Needed: 8,000 rims a year for the free-running front wheels of a garden robot. Positions are from the wheel's mid-plane. Two ball bearings, 15.875 mm across and 4.98 mm wide, sit with a 6.35 mm spacer between their inner rings; the inboard one begins 11 mm inboard. A rubber tyre, 30 mm wide and 63.2 mm inside, is stretched on, with a 2.5 mm deep recess at its inboard edge and a 3.5 mm deep one at its outboard edge, both up to 68.6 mm across. A cover disc closes the outer side: its edge, 68 mm across, seats on the rim 11.5 mm outboard, its skirt is 58.8 mm across, and four hooks, 8 mm wide with outer faces 27.8 mm from the axis, catch 11.2 mm inboard. The wheel carries up to 70 N, runs in wet soil and gets no drive torque.

Without drive torque the rim needs only a round seat for the tyre and true seats for the bearings. Acetal takes up little water, so both keep their size in wet soil.

The barrel is 64 mm across and stretches the tyre by about 1%; an inboard flange, 68 mm across and 2.5 mm thick, fills the tyre's inboard recess and keeps it from walking off inboard. Outboard the cover disc's edge holds it, standing 2.3 mm proud of the barrel's end. A 2.5 mm web and eight thin ribs join the barrel to a 21 mm hub.

The bearing seats are moulded with stock and then bored to 15.795 mm, a press of 0.08 mm, since I would not rely on moulding for such a fit. The ledge between them is 6.35 mm wide, the same as the spacer, so the bearings are not forced against each other sideways.

Four windows in the web, between the ribs, let the disc's hooks through to catch on its inboard face, and the barrel's open mouth centres the disc's skirt.

The part in CadQuery (millimetres):

```python
"""Caster rim."""

import math
import cadquery as cq

WALL = 3.5
SKIN = 2.5
RIB_DRAFT = 0.6
RIB_SLOPE = math.tan(math.radians(RIB_DRAFT))
CASTER_W = 30
CASTER_DISC_R = 34
KEYS = 8
WEB_Z = -11
HOOKS, HOOK_W, HOOK_T, HOOK_INSET, BARB = 4, 8, 1.5, 6.2, 1  # the discs' snap hooks
R4_D, R4_W, SPACER_L = 15.875, 4.98, 6.35  # R4 ball bearings
R4_Z, R4_SEAT = (WEB_Z, WEB_Z + R4_W + SPACER_L), R4_D - 0.08


def turned(section):
    """A closed (radius, z) section revolved about Z."""
    return cq.Workplane("XZ").polyline(section).close().revolve(360, (0, 0, 0), (0, 1, 0))


def bore(d, mouth_z, end_z, lead=0.5, slope=0):
    """A hole with a lead-in chamfer at its mouth; a long cored one narrows by its slope."""
    way, end_r = math.copysign(1, end_z - mouth_z), d / 2 - abs(end_z - mouth_z) * slope
    return turned([(0, mouth_z - way), (d / 2 + lead, mouth_z - way), (d / 2 + lead, mouth_z), (d / 2, mouth_z + way * lead), (end_r, end_z), (0, end_z)])


def rib(x0, x1, y0, y1, root_z, tip_z):
    """A drafted rib or core blade, given at its tip."""
    grow = abs(tip_z - root_z) * RIB_SLOPE
    return (
        cq.Workplane("XY", origin=((x0 + x1) / 2, (y0 + y1) / 2, root_z))
        .rect(x1 - x0 + 2 * grow, y1 - y0 + 2 * grow)
        .workplane(offset=tip_z - root_z)
        .rect(x1 - x0, y1 - y0)
        .loft(ruled=True)
    )


def barrel_section(disc_r, width, flange_r):
    """A rim's barrel: a flange inboard, a mouth for the disc outboard."""
    r, inboard, mouth = disc_r - 2, -width / 2, width / 2 - 3.5
    inner = r - 2.6
    return [(inner + 0.2, inboard), (flange_r - 0.04, inboard), (flange_r, inboard + SKIN), (r, inboard + SKIN), (r - 0.3, mouth), (inner + 0.7, mouth), (inner + 0.2, mouth - 0.5), (inner - 0.1, WEB_Z + 1)]


def hook_windows(disc_r):
    """Between the ribs, the web's openings for the disc's hooks."""
    depth = HOOK_T + BARB + 0.5
    return (
        cq.Workplane("XY", origin=(0, 0, WEB_Z))
        .polarArray(disc_r - HOOK_INSET + 0.2 - depth / 2, 180 / KEYS, 360, HOOKS)
        .box(depth, HOOK_W + 1.2, WALL, centered=(True, True, False))
    )


web, inner, (low, high) = WEB_Z, CASTER_DISC_R - 4, (R4_Z[0], R4_Z[1] + R4_W)
rim = turned(barrel_section(CASTER_DISC_R, CASTER_W, CASTER_DISC_R)).union(
    turned([(6.6, web), (inner, web), (inner, web + SKIN), (10.5, web + SKIN), (10.3, high), (6.8, high)])
)
spoke = rib(9.5, inner, -0.75, 0.75, web + 1, high - 2)
for i in range(KEYS):
    rim = rim.union(spoke.rotate((0, 0, 0), (0, 0, 1), i * 360 / KEYS))
rim = (
    rim.cut(bore(R4_SEAT, low, low + R4_W))
    .cut(bore(R4_SEAT, high, high - R4_W))
    .cut(hook_windows(CASTER_DISC_R))
)

result = rim
```
